Three 5 mm scanner leads pass through a hollow reducer in a robot's wrist. They need a tube that keeps them off the spinning shaft and out of the grease. Datum is the reducer's output face.

On the reducer's side: the shaft's bore is 21 mm and turns at up to 5,500 rpm. Its nose, 26 mm across, stands 1 mm proud of the datum. The pulley on its far end reaches 55.5 mm back, and a fixed duct begins at 57 mm. On the wrist's side: a pocket 35 mm across and 4 mm deep, then a 19 mm hole, then a glued socket of 18.8 mm bore that ends 24.3 mm from the datum.

The tube turns with the wrist, ±150° against the leads, and must not creep along its axis. We build 40 wrists a year.

Two diameters frame the tube: 21 mm of spinning bore outside and a 10.8 mm bundle of leads inside. An outside of 18.5 mm leaves 1.25 mm all round to the shaft, and a 15 mm bore leaves the leads room to turn, with a 1.75 mm wall between.

A rim of 34.4 × 3.6 mm is shut in between the output face and the wrist's pocket, and the socket's glue holds the tube within the play that is left, so it can't creep and needs no screws. Sintering strays by about ±0.3 mm, and a rim over 4 mm would hold the wrist off the reducer's face: one drawn at 3.9 mm could come out at 4.2 mm, 0.2 mm too thick. Drawn at 3.6 mm, the thickest comes out at 3.9 mm and still has 0.1 mm of room. The thinnest, at 3.3 mm, has 0.7 mm, and there it is the glue that keeps the tube from creeping. A 28 mm recess, 1.8 mm deep, keeps the rim off the spinning nose. The tube runs 56.5 mm back, past the pulley but 0.5 mm short of the duct, and 24 mm forward into the glued socket.

Both mouths are rounded to 1 mm, because the leads rub there. PA12 is sintered from powder: the rim, recess and thin tube come out as one piece without a mould, and nylon is kind to cable jackets once it is smooth. Straight from the powder its skin is grainy and would wear them, so the tube is vapour-smoothed after sintering.

The part in build123d (millimetres):

```python
"""Bend liner. z = 0 lies on the reducer's output, where its rim is shut in."""

import math
from functools import cache
from build123d import *

WAYS = {"+X": (1, 0, 0), "-X": (-1, 0, 0), "+Y": (0, 1, 0), "-Y": (0, -1, 0), "+Z": (0, 0, 1), "-Z": (0, 0, -1)}


def point(axis, level, u=0, v=0):
    """The point at that level along an axis; u and v are the other two coordinates, in the order x, y, z."""
    return {"X": (level, u, v), "Y": (u, level, v), "Z": (u, v, level)}[axis[-1]]


def facing(way, level, at=(0, 0)):
    """The place whose z looks that way."""
    return Plane(point(way, level, *at), (0, 1, 0) if way[-1] == "X" else (1, 0, 0), WAYS[way]).location


SEALS = {"swivel": (40, 47, 4), "roll": (24, 32, 4), "twist": (16, 22, 3)}  # lip seals between gear chambers and cable ways: shaft, bore, width
NOSES = {"roll": 44, "wrist": 26}  # the hollow shaft of a strain wave unit stands 1 proud of its output
LINERS, LINER_RIM = {"bend": (18.5, 15, -56.5, 24), "twist": (SEALS["twist"][0], 13, -70.5, 15.5)}, (35, 4)


def steps(*runs):
    """Points of a turned section from (diameter, from, to)."""
    return [(d / 2, z) for d, a, b in runs for z in (a, b)]


@cache
def face_of(points):
    edges, ends = [], []
    for before, (u, v, *radius), after in zip(points[-1:] + points[:-1], points, points[1:] + points[:1]):
        p = Vector(u, v)
        a, b = (Vector(*before[:2]) - p).normalized(), (Vector(*after[:2]) - p).normalized()
        if radius and radius[0]:
            half = math.radians(a.get_angle(b)) / 2
            run = radius[0] / math.tan(half)
            ends.append((p + a * run, p + (a + b).normalized() * (radius[0] / math.sin(half) - radius[0]), p + b * run))
        else:
            ends.append((p, None, p))
    for (start, middle, end), following in zip(ends, ends[1:] + ends[:1]):
        if middle is not None:
            edges.append(Edge.make_three_point_arc(start, middle, end))
        if (following[0] - end).length > 1e-6:
            edges.append(Edge.make_line(end, following[0]))
    return Face(Wire(edges))


def outline(points):
    """A face from corners (u, v) or (u, v, radius)."""
    return face_of(tuple(tuple(p) for p in points))


def turned(profile, axis="Z", at=(0, 0), mode=Mode.ADD):
    """Revolves a section (r, level) about an axis."""
    face = outline(profile).moved(facing("+" + axis, 0, at) * Plane.XZ.location)
    return revolve(face, Axis(point(axis, 0, *at), WAYS["+" + axis]), mode=mode)


# Sintered PA12, vapour-smoothed for the leads that rub in it. The rim may come out 0.3 thicker, and still has 0.1 of room in its pocket
(outside, inside, a, b), rim, high = LINERS["bend"], LINER_RIM[0] - 0.6, LINER_RIM[1] - 0.4
with BuildPart() as liner:
    turned([*steps((outside, a, 1.8), (NOSES["wrist"] + 2, 1.8, 0), (rim, 0, high), (outside, high, b)), (inside / 2, b, 1), (inside / 2, a, 1)])

result = liner.part
```
